- Connects a turning spindle to the welded tube frame that carries a glass pane.
- Datum: the spindle's axis and its flange face.
- The flange is Ø88.9, with six M8 threads on a 68 mm circle, an 8 mm dowel on the same circle midway between two of them, and a Ø29.8 pilot 9 mm long.
- The frame leaves an opening 234.7 mm wide and 238.7 mm high round the axis. Its tubes reach from 27 mm behind the flange face to 14.3 mm in front.
- The pane's 1,962 N acts up to 86 mm in front of the datum, in any direction across the axis as the frame turns; when the frame is tilted flat, it pulls forward along the axis instead. The air cylinder that turns the frame pushes or pulls it across the axis with up to 5.0 kN, 100 mm behind the datum; the spindle turns freely in its bearings.
- The spindle must come off for bearing changes.
- 200 frames a year.

The pane bends this joint with 1,962 × 0.086 = 169 N m and the cylinder with 5,000 × 0.1 = 500 N m, in directions that change as the frame turns, so I fill the opening with a full plate, welded to the tubes on all four sides. A single strap would be weak in one of the two positions.

The plate is 9.53 mm S235, laser-cut. Across its centre, less the pilot hole and two screw holes, 187 mm of width remains; each side of the flange takes half of the 669 N m, which gives about 118 MPa. Tilted flat, the pane pulls on the plate's middle instead: taken as a strip held at two edges, 1,962 × 0.239 / 4 = 117 N m gives 41 MPa, and half of the cylinder's 500 N m another 88 MPa, so about 130 MPa, against a yield of 235 MPa. Its front stays behind the tubes' front face.

The Ø30 hole centres the spindle on its pilot. Six Ø9 holes take M8 screws, so the spindle can be unbolted. The dowel's hole is reamed to 8.02 mm after welding, because welding would spoil the fit.

The model, in FreeCAD:

```python
"""Centre plate."""

import math
import FreeCAD as App
import Part
from FreeCAD import Vector

CLEAR = {3: 3.4, 4: 4.5, 8: 9, 10: 11, 12: 13.5, 16: 16.5}
PLATE = 9.53
PILOT_D = 30
FLANGE_PCD = 68
FLANGE_BOLTS = 6
DOWEL_D = 8
BAR_W = 41.275
UPRIGHT_Y = 138
RUNG_Z = 140


def polar(r, degrees):
    return r * math.cos(math.radians(degrees)), r * math.sin(math.radians(degrees))


def hole(spot, d):
    return Part.makeCylinder(d / 2, PLATE + 2, Vector(*spot, -1))


FLANGE_SPOTS = [polar(FLANGE_PCD / 2, 360 * i / FLANGE_BOLTS) for i in range(FLANGE_BOLTS)]
DOWEL_AT = polar(FLANGE_PCD / 2, 90)
RUNG_L = 2 * UPRIGHT_Y - BAR_W
PLATE_W = 2 * RUNG_Z - BAR_W

piece = Part.makeBox(RUNG_L, PLATE_W, PLATE, Vector(-RUNG_L / 2, -PLATE_W / 2, 0))
holes = [hole((0, 0), PILOT_D)]
holes += [hole(spot, CLEAR[8]) for spot in FLANGE_SPOTS]
holes.append(hole(DOWEL_AT, DOWEL_D + 0.02))

result = piece.cut(holes)
Part.show(result)
```
